Needed: a red, removable cap that seals a servo motor's encoder to IP65 and carries its signal connector. Heights are from the encoder's base, a cross-shaped plate 90 over its 58 wide lobes; angles are seen from the cap's side.
- Seal: O-ring 78 × 1.5, in a groove in the base.
- Four threaded M3 holes on radius 46.5 at 30° + 90°.
- Four M4 socket heads, 7 across, on radius 46.5 at 60° + 90°, hold the encoder itself. They must bear on the base and stay reachable.
- Inside: a round board 66 across, cut flat 27 from the axis on its +y side, top at 17.6, with wires folded over it up to 23.7.
- Connector, facing +y: flange 19 square and 2 thick, rear shell 11.6 across, solder cups ending 4.5 behind the flange, four 2.2 × 9.5 tapping screws on 14 square, gasket 0.8 thick when squeezed.
- Height at most 35.
- 90 °C inside; coolant outside.
- 20,000 a year.

The cap insulates, seals and shows colour, so I mould it in red PBT-GF30, which stands the heat and coolant. A side slide forms the connector's seat.

It is eight-sided, 75 across and 26 high, with 2 mm walls drafted 1.5°. That clears the board by about 2 and the folded wires by 0.3. The 3 mm flange follows the base but is notched at the M4 heads, so they clamp metal and the cap lifts off without disturbing the encoder.

Four screws must squeeze the whole O-ring, and a plastic flange would bow between them. Seventeen small gussets tie it to the walls.

The connector's pad stands 40 from the axis, with a 12 mm hole for the rear shell. The screws reach 6.7 into the plastic, more than a wall's thickness, so ribs run down behind them. The pilot holes end blind with at least 1.3 left, and no water can follow the threads. Inside, the roof's edge carries a 1 mm radius.

The part in build123d (millimetres):

```python
"""Encoder cap. z = 0 on the base."""

import math
from build123d import *

CLEAR = {2: 2.4, 3: 3.4, 4: 4.5, 5: 5.5}
SIGNAL_PLUG = (13, 0, 19, 2, 14, 7, 0, 11.6, 0.8, [(x * 2, y * 2) for y, row in ((1, (-1, 0, 1)), (0, (-1.5, -0.5, 0.5, 1.5)), (-1, (-1, 0, 1))) for x in row], 4.5)  # JN2AS10
ENCODER_SCREW_R = 46.5
ENCODER_SCREW_ANGLE = 30
BASE_W = 90
BASE_LOBE_W = 58
BASE_R = 5
CAP_AF = 75
CAP_H = 26
CAP_WALL = 2
CAP_FLANGE_T = 3
CAP_CORNER_R = 10
CAP_DRAFT = 1.5
CAP_NOTCH_D = 8.4
GUSSET_L, GUSSET_H, GUSSET_T, GUSSET_PITCH, GUSSET_SIDES = 3.5, 3, 1.2, 10, (0, 45, 135, 180, 225, 270, 315)
CAP_PAD_TOP, CAP_PAD_W, CAP_PLUG_H, CAP_HOLE_D, CAP_PILOT_D, CAP_HOLE_DEPTH = 40, 20, 15, 12, 1.8, 7.3
CAP_RIB_W, CAP_RIB_DEPTH, CAP_RIB_FROM = 4.6, 5, 31.2
CAP_FILLET = CAP_WALL / 2


def tan(degrees):
    return math.tan(math.radians(degrees))


def polar(r, degrees):
    return r * math.cos(math.radians(degrees)), r * math.sin(math.radians(degrees))


def circle_of(r, count, start=0):
    return [polar(r, start + k * 360 / count) for k in range(count)]


def square_of(spacing):
    return [(sx * spacing / 2, sy * spacing / 2) for sx, sy in ((1, 1), (-1, 1), (-1, -1), (1, -1))]


def top_plane(y, z):
    """A connector's seat, y above the axis at the station z."""
    return Plane((0, y, z), x_dir=(1, 0, 0), z_dir=(0, 1, 0))


ENCODER_SCREWS = circle_of(ENCODER_SCREW_R, 4, ENCODER_SCREW_ANGLE)
BASE_HOLES = [(-x, y) for x, y in ENCODER_SCREWS]
CAP_SCREWS = ENCODER_SCREWS


def outline(corners, plane=Plane.XY):
    """A polygon from (x, y), or (x, y, radius) where the corner is rounded."""
    area = sum(a[0] * b[1] - a[1] * b[0] for a, b in zip(corners, [*corners[1:], corners[0]]))
    with BuildSketch(plane) as sketch:
        Polygon(*[c[:2] for c in (corners if area > 0 else corners[::-1])], align=None)
        for radius in sorted({c[2] for c in corners if len(c) > 2}):
            fillet([v for v in sketch.vertices() if any(c[2:] == (radius,) and math.dist(c[:2], (v.X, v.Y)) < 1e-6 for c in corners)], radius)
    return sketch.sketch


def turned_by(corners, degrees):
    c, s = polar(1, degrees)
    return [(p[0] * c - p[1] * s, p[0] * s + p[1] * c, *p[2:]) for p in corners]


def fourfold(corners):
    return [p for k in range(4) for p in turned_by(corners, 90 * k)]


def octagon(across, radius):
    a, b = across / 2, across / 2 * tan(22.5)
    return fourfold([(a, b, radius), (b, a, radius)])


def base_corners():
    a, b = BASE_W / 2, BASE_LOBE_W / 2
    return fourfold([(a, b, BASE_R), (b + 6, b, BASE_R - 1), (b, b + 6, BASE_R - 1), (b, a, BASE_R)])


lean = tan(CAP_DRAFT)
with BuildPart() as cap:
    extrude(outline(octagon(CAP_AF, CAP_CORNER_R)), CAP_H, taper=CAP_DRAFT)
    fillet(cap.faces().sort_by(Axis.Z)[-1].edges(), CAP_WALL + CAP_FILLET)
    with BuildSketch():
        add(outline(base_corners()))
        with PolarLocations(0, 4):  # the encoder's screws bear on the base
            with Locations(tuple(v + CAP_NOTCH_D for v in BASE_HOLES[1])):
                RectangleRounded(3 * CAP_NOTCH_D, 3 * CAP_NOTCH_D, CAP_NOTCH_D / 2, mode=Mode.SUBTRACT)
        with Locations(*CAP_SCREWS):
            Circle(CLEAR[3] / 2, mode=Mode.SUBTRACT)
    extrude(amount=CAP_FLANGE_T)
    with BuildSketch(top_plane(CAP_PAD_TOP, (CAP_H - 1) / 2)):  # the receptacle's pad
        Trapezoid(CAP_PAD_W + 2 * CAP_H * lean, CAP_H - 1, 90 - CAP_DRAFT, rotation=180)
    extrude(amount=CAP_AF / 2 - 2 * CAP_WALL - CAP_PAD_TOP)
    foot = cap.faces().filter_by(Plane.XY).sort_by(Axis.Z)[1].inner_wires().sort_by(SortBy.LENGTH)[-1].edges()
    pad_sides = [edge for edge in cap.edges(Select.NEW) if edge.length > CAP_H / 2 and abs(edge.center().X) > CAP_PAD_W / 2]
    fillet([*foot, *pad_sides], CAP_FILLET)
    with BuildPart(mode=Mode.PRIVATE) as gusset:
        with BuildSketch(Plane.XZ):
            Polygon((CAP_AF / 2 - 1, CAP_FLANGE_T), (CAP_AF / 2 + GUSSET_L, CAP_FLANGE_T), (CAP_AF / 2 - 1, CAP_FLANGE_T + GUSSET_H), align=None)
        extrude(amount=GUSSET_T / 2, both=True)
    for angle in GUSSET_SIDES:
        with Locations(Rot(0, 0, angle)):
            with GridLocations(0, GUSSET_PITCH, 1, 2 if angle % 90 else 3):
                add(gusset.part)
    extrude(outline(octagon(CAP_AF - 2 * CAP_WALL, CAP_CORNER_R - CAP_WALL)), CAP_H - CAP_WALL, taper=CAP_DRAFT, mode=Mode.SUBTRACT)
    fillet(cap.edges().filter_by_position(Axis.Z, CAP_H - CAP_WALL - 0.1, CAP_H - CAP_WALL + 0.1), CAP_FILLET)
    with Locations(top_plane(CAP_PAD_TOP, CAP_PLUG_H)):
        Hole(CAP_HOLE_D / 2, CAP_HOLE_DEPTH)
    with BuildSketch(Plane.XY.offset(CAP_H - CAP_WALL)):  # behind the receptacle's screws, whose holes stay blind
        with Locations((0, CAP_RIB_FROM + CAP_RIB_DEPTH / 2)):
            with GridLocations(SIGNAL_PLUG[4], 0, 2, 1):
                Rectangle(CAP_RIB_W, CAP_RIB_DEPTH)
    extrude(amount=CAP_PLUG_H - (SIGNAL_PLUG[4] + CAP_RIB_W) / 2 - CAP_H + CAP_WALL, taper=0.6)
    with Locations(top_plane(CAP_PAD_TOP, CAP_PLUG_H)):
        with Locations(*square_of(SIGNAL_PLUG[4])):
            Hole(CAP_PILOT_D / 2, CAP_HOLE_DEPTH)

result = cap.part
```
